- A column turns on a fixed deck. After one whole turn, a striker under the column tips a dog over and must then be stopped. This part backs the dog, one on each side.
- Datum: the dog's pivot on the deck, 100 mm from the column's axis.
- The dog's nose is 30 mm wide and points away from that axis. It lies 20 to 32 mm above the deck and rests 21.2 degrees to either side.
- The striker touches the nose 84 mm from the pivot. It sweeps a band from 172.5 to 207.5 mm from the column's axis, from 19 mm above the deck upward.
- Load: 100 N by hand at the boom's nose gives 100 x 2.51 / 0.177 = 1.4 kN on the dog. A bump gives more.
- 60 a year.

The stop has to take the blow close to where the striker lands, or the dog's pivot takes it instead.

- **Place:** it lies flat against the tipped dog, from 32 to 72 mm from the pivot. With the striker at 84 mm, the outer edge carries 84 / 72 = 1.17 times the blow and the pivot only 0.17 times. A stop that ended at 42 mm would load the pivot with the whole blow.
- **Outer end:** at 72 mm its corner stays about 6 mm inside the striker's path.
- **Height:** 34 mm, 2 mm above the dog, so that the dog's full thickness bears.
- **Section:** 35 x 40 mm. The push of 1.4 x 1.17 = 1.6 kN, 26 mm above the deck, bends it with about 5 N/mm², which leaves a wide reserve for bumps.

It is a plain block sawn from S235 flat bar and welded to the deck. Nothing on it needs machining.

The model, in CadQuery:

```python
"""Slew dog stop. It backs the dog's nose close behind the striker, so that a bump goes into the deck and spares the pivot.

The deck is z = 0, and y is measured along the tipped nose from the dog's pivot, outward to -y. x = 0 is the middle of the block,
not the pivot: in place the block lies 32.5 mm to either side of the tipped nose's middle line.
"""

import cadquery as cq

DOG_SEAT_T = 20
DOG_STOP_W, DOG_STOP_ALONG = 35, (32, 72)  # from the dog's pivot
ARREST_T = 12

near, far = DOG_STOP_ALONG

result = (
    cq.Workplane("XY")
    .center(0, -(near + far) / 2)
    .rect(DOG_STOP_W, far - near)
    .extrude(DOG_SEAT_T + ARREST_T + 2)
)
```
